This is the fixed post on which a roll of stretch film turns, on the carriage of a wrapping robot.

- Datum: the top of the carriage's steel floor, 7.94 mm thick, where the post stands. It is fixed only there; the top is free, so that rolls can be lowered over it.
- The floor has an 11 mm hole for an M10 x 20 screw from below.
- A washer 3 mm thick with an 11 mm hole lies on the post's top, 501 mm up, held by another M10 x 20.
- Two plastic hubs turn on the post and are bored to suit it. They must fit with their tube inside a 76 mm core.
- Load: in an emergency stop a 20 kg roll pushes sideways with 100 N, 266 mm up.
- Dry running, indoors. 300 a year.

The post needs a smooth, even surface for the hubs and a broad foot, since it stands on one screw. A plain bar of one diameter gives both without turning its length. I saw 25.4 mm C45 bar a little long, face both ends square in the lathe to 501 mm, tap M10 in each end and zinc plate it. A sawn foot won't do: 0.1 mm out of square across it leans the top by 2 mm.

The stop load makes 100 x 0.266 = 26.6 N m at the foot. On a section of 1,609 mm³ that is 17 MPa, so strength doesn't set the size. The foot does: the wider it is, the more moment the screw's clamp can hold before the joint opens. At 25.4 mm there is still ample room inside the core for hubs and tube.

The threads are 22 mm deep. The lower screw reaches 12 mm into the bar and the upper one 17 mm, so neither bottoms.

CAD program (FreeCAD, mm):

```python
"""Spindle. Z points up, and the top of the carriage's floor, the brief's datum, is at z = 960."""

import math
import FreeCAD as App
import Part
from FreeCAD import Vector


def tan(degrees):
    return math.tan(math.radians(degrees))


PITCH = {3: 0.5, 4: 0.7, 5: 0.8, 6: 1, 8: 1.25, 10: 1.5, 12: 1.75, 16: 2}
CORE = {3: 2.5, 4: 3.3, 5: 4.2, 6: 5, 8: 6.8, 10: 8.5, 12: 10.2}


def tap(place, size, depth):
    """A blind tapped hole down -Z of the place, drilled three pitches deeper."""
    core, floor = CORE[size] / 2, depth + 3 * PITCH[size]
    tip = core / tan(59)
    thread = Part.makeCylinder(size / 2, depth, Vector(0, 0, -depth))
    drill = Part.makeCylinder(core, floor, Vector(0, 0, -floor))
    point = Part.makeCone(0, core, tip, Vector(0, 0, -floor - tip))
    hole = thread.multiFuse([drill, point]).removeSplitter()
    return hole.transformed(place.toMatrix())


FLOOR_Z = 960
SPINDLE_D = 25.4
SPINDLE_TOP = 1461

top = App.Placement(Vector(0, 0, SPINDLE_TOP), App.Rotation())
bottom = App.Placement(Vector(0, 0, FLOOR_Z), App.Rotation(Vector(1, 0, 0), 180))

spindle = Part.makeCylinder(SPINDLE_D / 2, SPINDLE_TOP - FLOOR_Z, Vector(0, 0, FLOOR_Z))
spindle = spindle.cut(tap(top, 10, 22))
spindle = spindle.cut(tap(bottom, 10, 22))

result = spindle
Part.show(result)
```
